A power board lies over the flat aluminium floor of a sealed bay, and its heat must reach that floor. Design what goes between them; 300 a year.

Places are (across, up) from the board's centre. The board is a disc of 33.5 radius, cut off straight 14.5 above centre. Four M2.5 x 6 screws clamp it at (±28.5, 0) and (±14, −23). They pass its 1.6 thickness and must keep at least 3.5 in the floor's threads.

The battery's plug hangs under the board through a window in the floor, 19 x 11 with 3.5 corners, centred at (0, −23). A 6 mm vent at (−21.5, −17) passes through floor and board and must never be covered.

The board's underside has bare solder joints, so it must be insulated from the floor. Allow no more than 0.1 K/W between the two.

Insulation and heat flow together call for a heat-conducting silicone sheet, here of 3 W/mK. It is soft enough to settle round low solder joints when the four screws draw the board down. An ordinary through-hole joint stands about 1 proud: it would pierce a sheet of 0.5 and could short the battery through the floor. So leads must be cut flush with the board's underside before they are soldered, and no joint over the pad may stand more than 0.2 proud.

The sheet is 0.5 thick. The screws then reach 6 − 1.6 − 0.5 = 3.9 into the floor. The pad covers the whole board except its openings, about 2,400 mm², so it resists with 0.0005/(3 x 0.0024) = 0.07 K/W.

The outline and the 2.7 screw holes follow the board, which lets the screws locate the pad. The plug's window repeats the floor's. The vent's hole is 7 across, 0.5 larger all round, so that a pad laid slightly off doesn't narrow the passage.

A second hole, 7 across, at (21.5, −17) mirrors the vent's. All the other openings are the same left and right, so the pad also fits the screws face down, and with one hole it would then shut the vent. Nothing insulates the board over the spare hole, so the board's designer is asked to keep solder joints at least 4 from its centre.

It is laser cut from sheet: the outline is flat, and a few hundred a year need no cutting die.

The part in CadQuery (millimetres):

```python
"""Power pad."""

import math

import cadquery as cq

LAMP_Z = 82  # height of the board's centre, which is the pad's origin
TUBE_Z = 59  # height of the battery's plug
POWER_WINDOW = (19, 11, 3.5)
VENT, VENT_D = (-21.5, -17), 6  # about the board's centre: it opens the battery's housing to the bay and its relief valve
PAD_T = 0.5
POWER_R, POWER_TOP, POWER_HOLES = 33.5, 14.5, [(-28.5, 0), (28.5, 0), (-14, -23), (14, -23)]  # about the board's centre
BOARD_HOLE = 2.7


def disc(r, above, thick):
    """A round board, cut off straight above its centre."""
    x = math.sqrt(r**2 - above**2)
    return (
        cq.Workplane("XY")
        .moveTo(-x, above)
        .threePointArc((0, -r), (x, above))
        .close()
        .extrude(thick)
    )


width, height, corner = POWER_WINDOW
window = (
    cq.Workplane("XY")
    .center(0, TUBE_Z - LAMP_Z)
    .rect(width, height)
    .extrude(PAD_T)
    .edges("|Z")
    .fillet(corner)
)

result = (
    disc(POWER_R, POWER_TOP, PAD_T)
    .cut(window)
    .faces(">Z")
    .workplane(origin=(0, 0, 0))
    .pushPoints([VENT, (-VENT[0], VENT[1])])  # keeps the vent open if the pad is laid face down
    .hole(VENT_D + 1)
    .pushPoints(POWER_HOLES)
    .hole(BOARD_HOLE)
)
```
